A quarter-turn latch on a distribution board's door needs a fixed body that carries the grip, seals the door's cut-out to IP42 and stops the cam at both ends of its 90 degrees, under 4 N m. From the grip's axis and the door's outer face, the door has a 59 mm hole, a 32.8 mm lobe centred 17 mm lower and four 4 mm holes on 54 x 66 mm, with 1.5 mm foam round them; 3.5 x 9.5 mm tapping screws come through its 1.5 mm sheet from behind; the grip's 61.2 mm disc rests 3.5 mm in front, and its 15 mm spindle wears a 15 x 2 mm O-ring. The 24 x 4 mm cam turns from left to down with its front 17.5 mm back; a lock in the grip, with a 15 mm hexagon nut and a tongue of 12 mm radius, sits on the lobe's centre, reaches 4 mm back and must block the grip; 6,000 a year.

Bearing, seal seats, lock pocket and stops all belong to one fixed body, so I mould them together in PA6-GF30, with main walls of 2.5 mm and draft.

A domed bezel of 72 x 98 mm covers the cut-out. Its four screw bosses stand 1 mm behind the rim and seat on the door, so the foam is squeezed from 1.5 to 1 mm and no further.

Behind the grip is a cup of 26.3 mm radius. The lock nut's corners sweep 17 + 8.7 = 25.7 mm as the grip turns. A round pocket of 13.2 mm radius opens off the cup and traps the tongue when locked.

The spindle runs in 12.8 mm of plain bore. Behind that, an 18.3 mm bore squeezes the O-ring by about 18%.

Two ribs carry the stops, whose ends meet the cam's flanks 14.5 mm from the axis. At 4 N m each takes 4,000 / 14.5 = 276 N, so it is about 10 mm deep along the force.

The model, in build123d:

```python
"""Latch housing."""

from build123d import *

GRIP_RISE = 7
BEZEL, CROWN, CROWN_R = (72, 98), 14, 320
WELL_R = 31
LEDGE = 3.5
LOCK_DROP = 17
CUP_R = 26.3
CUP_FLOOR = -6.5
HUB_END = -17
SEAL_GAP = 1
LATCH_SCREWS = (54, 66)
SPINDLE_D = 15
RING_BORE = 18.3
RING_GROOVE = 4.2
LEAD_IN, LEAD_IN_L = 0.5, 1.5  # 18 degrees on spindle and groove, for the O-ring (ISO 3601-2)
TONGUE = 12
POCKET_R = TONGUE + 1.2  # the key still locks with the grip 4 degrees short of its stop
CAM_W = 24
CAM_T = 4
CAM_Z = HUB_END - 0.5
STOP_AT, STOP_T = 14.5, 3.5
WALL = 2.5
PILOT = 3
BOSS_D = 8
CORNER_R, ROOT_R = WALL / 2, WALL / 4  # inside radii of mouldings: between walls, and at ribs and bosses
UP = (Align.CENTER, Align.CENTER, Align.MIN)
DOWN = (Align.CENTER, Align.CENTER, Align.MAX)


def grid(pitch, nx=2, ny=2, at=(0, 0)):
    return [(at[0] + (i - (nx - 1) / 2) * pitch[0], at[1] + (j - (ny - 1) / 2) * pitch[1]) for i in range(nx) for j in range(ny)]


def drafted(width, length, z0, z1, at=(0, 0), draft=1, corner=0):
    """A block that narrows from z0 to z1."""
    with BuildPart() as block:
        with BuildSketch():
            RectangleRounded(width, length, corner) if corner else Rectangle(width, length)
        extrude(amount=abs(z1 - z0), taper=draft)
    return Location((*at, z0), (180 * (z1 < z0), 0, 0)) * block.part


def edges_at(part, z):
    """The edges that lie level at one height."""
    return part.edges().filter_by(lambda edge: all(abs((edge @ u).Z - z) < 0.001 for u in (0, 0.5, 1)))


def dome(top):
    with BuildPart() as cap:
        with Locations((0, 0, top - CROWN_R)):
            Sphere(CROWN_R, rotation=(90, 0, 0))
    return cap.part


def cup(grow, top, bottom):
    """The room behind the grip, with the pocket that takes the lock's tongue."""
    with BuildPart() as part:
        for y, r in ((0, CUP_R + grow), (-LOCK_DROP, POCKET_R + grow)):
            with Locations((0, y, bottom)):
                Cone(r - 0.2, r, top - bottom, align=UP)
        fillet(edges_at(part, bottom), CORNER_R + grow)
    return part.part


def bezel_cores():  # the bezel is hollow from behind
    with BuildPart() as hollow:
        with BuildSketch(Plane.XY.offset(SEAL_GAP)) as plan:
            with Locations((0, -GRIP_RISE)):
                Rectangle(BEZEL[0] - 2 * WALL, BEZEL[1] - 2 * WALL)
            Circle(WELL_R + WALL + 0.1, mode=Mode.SUBTRACT)
            fillet(plan.vertices(), 1.5)
        extrude(amount=CROWN, taper=1)
        add(dome(CROWN - WALL), mode=Mode.INTERSECT)
        fillet(hollow.faces().filter_by(GeomType.SPHERE).edges(), 1)
    return hollow.part


with BuildPart() as housing:
    add(drafted(*BEZEL, SEAL_GAP, CROWN + 1, at=(0, -GRIP_RISE), draft=2, corner=3))
    add(dome(CROWN), mode=Mode.INTERSECT)
    with Locations((0, 0, LEDGE)):
        Cone(WELL_R, WELL_R + 0.8, CROWN, align=UP, mode=Mode.SUBTRACT)
    fillet(housing.faces().filter_by(GeomType.SPHERE).edges(), 1.2)
    fillet(edges_at(housing, LEDGE), CORNER_R)
    add(bezel_cores(), mode=Mode.SUBTRACT)
    add(cup(WALL, SEAL_GAP, CUP_FLOOR - WALL))
    fillet(edges_at(housing, SEAL_GAP).filter_by(Edge.is_interior), CORNER_R)
    # two ribs cross the floor; each carries a stop for a flank of the cam
    ribs = []
    for length, middle, end in ((45, 0, HUB_END + 1), (10, CAM_W / 2 + 4.9, CAM_Z - CAM_T)):
        ribs += [drafted(STOP_T, length, CUP_FLOOR, end, at=(-STOP_AT, middle), draft=0.7, corner=0.5),
                 drafted(length, STOP_T, CUP_FLOOR, end, at=(middle, -STOP_AT), draft=0.7, corner=0.5)]
    add(ribs)
    fillet(housing.edges(Select.NEW).filter_by_position(Axis.Z, CUP_FLOOR - 2 * WALL, 0), ROOT_R)
    add(cup(0, LEDGE, CUP_FLOOR), mode=Mode.SUBTRACT)
    with Locations((0, 0, CUP_FLOOR)):  # the spindle's bearing
        Cone(SPINDLE_D / 2 + WALL + 0.2, SPINDLE_D / 2 + WALL, -CUP_FLOOR, align=UP)
        fillet(edges_at(housing, CUP_FLOOR).sort_by_distance((0, 0, 0))[0], CORNER_R)
        Cone(RING_BORE / 2 + 1.8, RING_BORE / 2 + 2, CUP_FLOOR - HUB_END, align=DOWN)
        fillet(housing.edges(Select.NEW), ROOT_R)
    with Locations((0, 0, HUB_END)):
        Cone(SPINDLE_D / 2 + 0.15, SPINDLE_D / 2 + 0.32, -HUB_END, align=UP, mode=Mode.SUBTRACT)
        Cylinder(RING_BORE / 2, RING_GROOVE, align=UP, mode=Mode.SUBTRACT)
        Cone(RING_BORE / 2 + LEAD_IN, RING_BORE / 2, LEAD_IN_L, align=UP, mode=Mode.SUBTRACT)
    fillet(edges_at(housing, HUB_END + LEAD_IN_L), 1)
    with Locations(*grid(LATCH_SCREWS)):  # the bosses seat on the door and limit the seal's squeeze
        Cone(BOSS_D / 2, BOSS_D / 2 + 0.15, 10, align=UP)
        fillet(housing.edges(Select.NEW), ROOT_R)
        Cone(PILOT / 2 + 0.05, PILOT / 2 - 0.05, 9, align=UP, mode=Mode.SUBTRACT)

result = housing.part
```
